- Landing skid for the left side of a 70 kg spraying drone.
- Datum: ground below the drone's middle. x aft, y out to the left, z up; mm.
- Top ends: sockets with a 25.2 bore under the frame. Their centres meet the frame at (−234, 148, 400) and (255, 148, 495). The skid may start 14 below the frame, and an M4 cross bolt passes 44 below it, both measured along the leg. The bolt lies square to the leg and parallel to the frame's underside, which rises by 11° toward the tail.
- The front socket points to (−320, 196, 19), the rear one to (348, 183, 288).
- Two rubber feet, 36 long and 38 across, stretch over the skid at about (−200, 196) and (288, 216), with their axes 19 above ground.
- Cross members clamp the legs at z = 161 and 247.
- Between the feet it should clear stubble 60 high.
- Hard landing: 640 N up at the front foot, 390 N at the rear one.
- Wet soil and fertiliser. 1,000 a year.

One continuous tube can be both legs and the runner, which leaves no joint near the wet ground. The sockets fix the outside at 25 mm. I choose 6061-T6 with a 1.5 mm wall, anodised.

The front bend is the worst place. It runs 100 mm ahead of its foot, so 640 N gives 64 N·m there. The section modulus is 614 mm³, hence about 104 MPa, well under the alloy's yield.

The line has seven bends. Between the feet the tube rises to an axis height of 90 mm, which leaves about 77 mm under it for stubble, and only the rubber feet on the two short soles touch the ground. The rear leg stands nearly upright to 288 mm and then leans in to its socket. Six bends have a 50 mm radius, twice the tube's diameter; the front one has 80 mm. At 50 mm the outside stretches by about 12.5/50 = 25%, and tube that is already T6 cracks at some 12%. So the tube is bent as T4, on a mandrel and pushed from behind to spare the outer wall, and only then aged to T6 and anodised. Only two cross holes of 4.5 mm are drilled, both inside the sockets.

CAD program (CadQuery, mm):

```python
"""Skid left. Origin, x and z are the brief's; y runs to the right here, so the skid lies at negative y."""

import math
import cadquery as cq

BOTH = (-1, 1)
CLEAR = {3: 3.4, 4: 4.5, 5: 5.5, 6: 6.6}
FRAME_AT, FRAME_SLOPE = (-20, 0, 482), 11
BEAM_H = 70
BEAM_TOP = BEAM_H / 2
DECK_T = 5
DECK_Z = -BEAM_TOP - DECK_T
SKID_D = 25
SKID_WALL = 1.5
SKID = [(-320, 196, 19, 80), (-160, 196, 19, 50), (-90, 199, 90, 50), (165, 209, 90, 50), (250, 216, 19, 50), (360, 216, 19, 50), (348, 183, 288, 50)]
LEG_TOPS = {-1: (-226, 148), 1: (272, 148)}
LEG_GAP = 14
LEG_BOLT = 44

FRAME = cq.Plane(origin=FRAME_AT).rotated((0, -FRAME_SLOPE, 0))


def rounded_path(corners):
    """An open wire of lines and arcs through corners (point, radius)."""
    turns = []
    for k, (point, radius) in enumerate(corners):
        if not radius:
            turns.append((point,))
            continue
        a, b = [(corners[k + s][0] - point).normalized() for s in BOTH]
        half = a.getAngle(b) / 2
        reach = radius / math.tan(half)
        middle = point + (a + b).normalized() * (radius / math.sin(half) - radius)
        turns.append((point + a * reach, middle, point + b * reach))
    edges = []
    for turn, following in zip(turns, turns[1:]):
        if len(turn) == 3:
            edges.append(cq.Edge.makeThreePointArc(*turn))
        edges.append(cq.Edge.makeLine(turn[-1], following[0]))
    return cq.Wire.assembleEdges(edges)


def leg(end, side):
    """Where a leg's centre line meets the frame's underside, and the way down the leg."""
    top = FRAME.toWorldCoords((LEG_TOPS[end][0], side * LEG_TOPS[end][1], DECK_Z))
    x, y, z, _ = SKID[0 if end < 0 else -1]
    return top, (cq.Vector(x, side * y, z) - top).normalized()


def skid_corners(side):
    ends = [(top + down * LEG_GAP, 0) for top, down in (leg(end, side) for end in BOTH)]
    return [ends[0], *[(cq.Vector(x, side * y, z), r) for x, y, z, r in SKID], ends[1]]


side = -1

corners = skid_corners(side)
path = rounded_path(corners)
tube = (
    cq.Workplane(cq.Plane(origin=corners[0][0], normal=leg(-1, side)[1]))
    .circle(SKID_D / 2)
    .circle(SKID_D / 2 - SKID_WALL)
    .sweep(path)
)

# Bolt holes across the tube, square to the way each leg leans
for end in BOTH:
    top, down = leg(end, side)
    across = cq.Plane(origin=top + down * LEG_BOLT, normal=FRAME.zDir.cross(down))
    tube = tube.cut(cq.Workplane(across).circle(CLEAR[4] / 2).extrude(SKID_D, both=True))

result = tube
```
